Housing for one wheel's drive in a small toy; two per toy, 400,000 a year. Datum: wheel axle; x along the toy, y up, z outward.

- Axle: 1.5 mm, from z 0.4 outward, its gear 9.5 across. The wheel is pressed on after closing, so the axle's inner end must be reachable.
- Gears on 1 x 10 pins from z 1.4: at (-5.6, 2.15), gear from z 6.7; at (-8.14, 7.59), from z 4.8. Both 9.5 across, 3.7 high.
- Motor: 6 x 12, axis (-13.56, 9.78), front face at z 3.2, body inward.
- Lid: face at z 11.2, 1.2 thick, with 1.7 x 5 screws at (4.3, 5.4) and (-6.5, 14.1).
- Chassis floor: y -5.1 for x -7.7 to 2.6, elsewhere -3.8. Its edge at x 2.6 is bevelled, from y -4.6 there up to y -3.8 at x 3.5, and clears the axle's gear by 0.4. A post for a vertical 2 mm screw stands at x 8.3, z 8.6, top at y 1.

The axle's inner end presses with 8 N. Greased, indoors.

Acetal suits all three jobs here: bearing, housing and snap. The axle runs straight in a 1.6 mm bore, 4 mm long, which goes right through so that an anvil can back the axle while the wheel is pressed on. The pins sit in blind bores of 1.02 mm.

Height is short under the axle. The gear's tips reach 4.75 mm down and the chassis floor lies at 5.1, which leaves no room for a wall. So the case is open there and the floor closes it.

The motor is pushed into a sleeve 4.5 mm long, bored 0.08 mm under its size. Two fingers, 0.96 mm thick and 7.7 long, snap over its end with 0.7 mm barbs: 1.5 x 0.96 x 0.7 / 7.7² = 1.7% strain.

Everything draws along the axle in an injection mould. For that the mounting lug has an open fork instead of a hole, and the barbs are reached through an opening in the case's floor. Two cuts run on up to the lid's face at z 11.2 for the same reason. The clearance round the gear at (-8.14, 7.59) bites into the lid screw's post at (-6.5, 14.1): if it stopped short of that face, at z 6.7, it would leave an undercut of 0.08 mm. And one corner of the opening for the barbs would otherwise lie 0.07 mm under the case's wall.

CAD program (build123d, mm):

```python
"""Gear case."""

import math
from build123d import *

UP, DOWN, AHEAD, BACK = (0, 0, 1), (0, 0, -1), (0, -1, 0), (0, 1, 0)
CUT, KEEP = Mode.SUBTRACT, Mode.INTERSECT
WALL = 1.2
DRAFT = 0.7
GAP = 0.1
MOTOR_GRIP = 0.08
LEAD_IN = 0.3
PILOT_D = 1.6
CLEAR_D = 2.2
SMALL_PILOT_D = 1.35
TYRE_D = 15
AXLE_Z = TYRE_D / 2
AXLE_D = 1.5
AXLE_X = 0.4
TRAY_Z = 2.5
TROUGH_Z = 1.2
TROUGH_ROOM = (-7.7, 2.6)
MODULE, SHIFT, BACKLASH = 0.3, 0.3, 0.06
WHEEL_FORM = (-SHIFT, 1.15, 1.25, BACKLASH)
BEARING_PLAY, PIN_PLAY, GEAR_CLEAR, BORE_LEAD = 0.1, 0.02, 0.25, 0.2
MOTOR_TEETH, PINION_TEETH, WHEEL_TEETH = 9, 10, 30
STAGE_ANGLES = (159, 115, 158)
CASE_FLOOR, LID_Z, CASE_R = 4.4, 11.2, 6.1
CLUSTER_Z = (6.7, 4.8)
GEAR_PIN, GEAR_PIN_Z = (1, 10), 1.4
MOTOR_D = 6
MOTOR_LENGTH = 12
SLEEVE_D, SLEEVE_LENGTH, FINGER_W, FINGER_BARB = 8.6, 4.5, 2.6, 0.7
LID_SCREWS, LID_LOBE = [(4.3, 5.4), (-6.5, 14.1)], 1.9
CASE_FORK = (8.3, 1, 8.6)
FORK_T = 1.3
CASE_SOLE = TROUGH_Z + WALL - AXLE_Z


def tan(angle):
    return math.tan(math.radians(angle))


def step(start, length, angle):
    return (start[0] + length * math.cos(math.radians(angle)), start[1] + length * math.sin(math.radians(angle)))


SECOND_AXIS = step((0, 0), MODULE * (PINION_TEETH + WHEEL_TEETH) / 2, STAGE_ANGLES[0])
FIRST_AXIS = step(SECOND_AXIS, MODULE * (PINION_TEETH + WHEEL_TEETH) / 2, STAGE_ANGLES[1])
MOTOR_AXIS = step(FIRST_AXIS, MODULE * (MOTOR_TEETH + WHEEL_TEETH) / 2, STAGE_ANGLES[2])
CLUSTER_AXES = (SECOND_AXIS, FIRST_AXIS)


def rod(start, way, length, d, draft=0):
    """A round post or hole that narrows by its draft along the way."""
    plane = Plane(start, z_dir=way)
    return Solid.make_cone(d / 2, d / 2 - length * tan(draft), length, plane) if draft else Solid.make_cylinder(d / 2, length, plane)


def pilot(start, way, length, d=PILOT_D, draft=DRAFT, lead=LEAD_IN):
    """The hole for a tapping screw or a pin, with its lead-in."""
    return rod(start, way, length, d, draft).fuse(rod(start, way, 1.5 * lead, d + 2 * lead, 45))


def ring_of(points, z=0):
    return Wire.make_polygon([(*p, z) for p in points])


def slab(x0, x1, y0, y1, z0, z1, draft=0, plane=Plane.XY):
    """A block that narrows by its draft from z0 to z1."""
    (x0, x1), (y0, y1), lean = sorted((x0, x1)), sorted((y0, y1)), abs(z1 - z0) * tan(draft)
    foot = Plane((x0, y1 if z1 > z0 else y0, z0), x_dir=(1, 0, 0), z_dir=AHEAD if z1 > z0 else BACK)
    return plane * Solid.make_wedge(x1 - x0, abs(z1 - z0), y1 - y0, lean, lean, x1 - x0 - lean, y1 - y0 - lean, foot)


def belt(circles, inset=0, z=0):
    """The taut outline round circles (x, y, radius), listed anticlockwise."""
    circles = [(x, y, r - inset) for x, y, r in circles]
    pairs = list(zip(circles, circles[1:] + circles[:1]))
    normals = [math.degrees(math.atan2(b[1] - a[1], b[0] - a[0]) - math.acos((a[2] - b[2]) / math.dist(a[:2], b[:2]))) for a, b in pairs]
    edges = []
    for (a, b), before, after in zip(pairs, normals[-1:] + normals, normals):
        arc = [(*step(a, a[2], before + (after - before) % 360 * part), z) for part in (0, 0.5, 1)]
        edges += [Edge.make_three_point_arc(*arc), Edge.make_line(arc[2], (*step(b, b[2], after), z))]
    return Wire(edges)


def belted(circles, z0, z1, inset=0, draft=DRAFT):
    return Solid.make_loft([belt(circles, inset, z0), belt(circles, inset + abs(z1 - z0) * tan(draft), z1)], ruled=True)


def case_outline():
    return [(0, 0, CASE_R), *[(x, y, LID_LOBE) for x, y in LID_SCREWS], (*MOTOR_AXIS, SLEEVE_D / 2 + 0.2), (*SECOND_AXIS, CASE_R)]


def over_sole():
    """The case stands in the tray's trough, whose floor closes it under the output gear."""
    floor = TRAY_Z + WALL + GAP - AXLE_Z
    def side(z):
        lean = (LID_Z - z) * tan(DRAFT)
        start, end = TROUGH_ROOM[0] + GAP + lean, TROUGH_ROOM[1] - GAP - lean
        return ring_of([(-30, floor + lean), (start, floor + lean), (start, CASE_SOLE + lean), (end, CASE_SOLE + lean), (end, floor + lean), (30, floor + lean), (30, 30), (-30, 30)], z)
    return Solid.make_loft([side(-1), side(LID_Z + 2)], ruled=True)


def sole_opening():
    return slab(-3.6, 3, CASE_SOLE - 2, -2, LID_Z, CASE_FLOOR, DRAFT)


def fork_slot(x, y, z):
    """The slot for the mounting screw, open toward the lid."""
    return [rod((x, y - 1, z), BACK, 4, CLEAR_D), slab(x - CLEAR_D / 2, x + CLEAR_D / 2, y - 1, y + 3, z, z + 2.6)]


def finger_way():
    """The room between the two fingers that snap over the motor's end, open through the case's floor and on up to the lid, so that it draws past the wall."""
    (x, y), lean = MOTOR_AXIS, (LID_Z - CASE_FLOOR) * tan(0.6)
    half, reach = FINGER_W / 2 + 0.2 + lean, MOTOR_D / 2 + 0.15 + lean
    return slab(x - half, x + half, y - reach, y + reach, LID_Z, CASE_FLOOR - WALL - MOTOR_LENGTH - 2 * GAP, 0.6)


back = CASE_FLOOR - WALL
with BuildPart() as case:
    add([belted(case_outline(), LID_Z, back), slab(-8, -1, CASE_SOLE - 1, 0, back, LID_Z)])
    add(belted(case_outline(), LID_Z, CASE_FLOOR, 1).cut(*[rod((x, y, LID_Z), DOWN, 8, 3.5, -0.5) for x, y in LID_SCREWS]), mode=CUT)
    add(sole_opening(), mode=CUT)
    add(over_sole(), mode=KEEP)
    add([rod((*MOTOR_AXIS, back), DOWN, SLEEVE_LENGTH, SLEEVE_D, 0.5), *[rod((x, y, back), DOWN, back - AXLE_X, 3.6) for x, y in ((0, 0), *CLUSTER_AXES)]])
    for (x, y), z in zip(CLUSTER_AXES, CLUSTER_Z):
        add(rod((x, y, CASE_FLOOR), UP, z - GAP - CASE_FLOOR, 3.2))
        add(pilot((x, y, z - GAP), DOWN, z - GAP - GEAR_PIN_Z, GEAR_PIN[0] + PIN_PLAY, 0, BORE_LEAD), mode=CUT)
    # The gear's clearance bites into a lid screw's post, and runs on up to the lid's face so that the post has no undercut
    add(rod((*FIRST_AXIS, CLUSTER_Z[1] - GAP), UP, LID_Z - CLUSTER_Z[1] + GAP, MODULE * (WHEEL_TEETH + 2 * sum(WHEEL_FORM[:2])) + 2 * GEAR_CLEAR), mode=CUT)
    # The motor sits in a sleeve, and two barbed fingers keep it there
    (x, y), catch, barb = MOTOR_AXIS, back - MOTOR_LENGTH - 2 * GAP, MOTOR_D / 2 - FINGER_BARB
    add(slab(x - FINGER_W / 2, x + FINGER_W / 2, y - MOTOR_D / 2 - 1.05, y + MOTOR_D / 2 + 1.05, back - SLEEVE_LENGTH, catch - 1.6, 0.6))
    add([finger_way(), slab(x - 2, x + 2, y - barb, y + barb, catch, catch - 0.4), slab(x - 2, x + 2, y - barb, y + barb, catch - 0.4, catch - 2, -35)], mode=CUT)
    add([pilot((x, y, back - SLEEVE_LENGTH), UP, SLEEVE_LENGTH, MOTOR_D - MOTOR_GRIP, 0) - slab(x - FINGER_W / 2, x + FINGER_W / 2, y - 5, y + 5, -9, 9), rod((x, y, back), UP, WALL, 4)], mode=CUT)
    # The axle's bearing goes right through, so that an anvil backs the axle when the wheel is pressed on
    add([pilot((0, 0, CASE_FLOOR), DOWN, CASE_FLOOR - AXLE_X, AXLE_D + BEARING_PLAY, 0), *[pilot((x, y, LID_Z), DOWN, 4.6, SMALL_PILOT_D) for x, y in LID_SCREWS]], mode=CUT)
    x, y, z = CASE_FORK
    add(slab(CASE_R - 0.6, x + 2.1, y, y + FORK_T, LID_Z, z - 2.4, 0.6))
    add(fork_slot(x, y, z), mode=CUT)

result = case.part
```
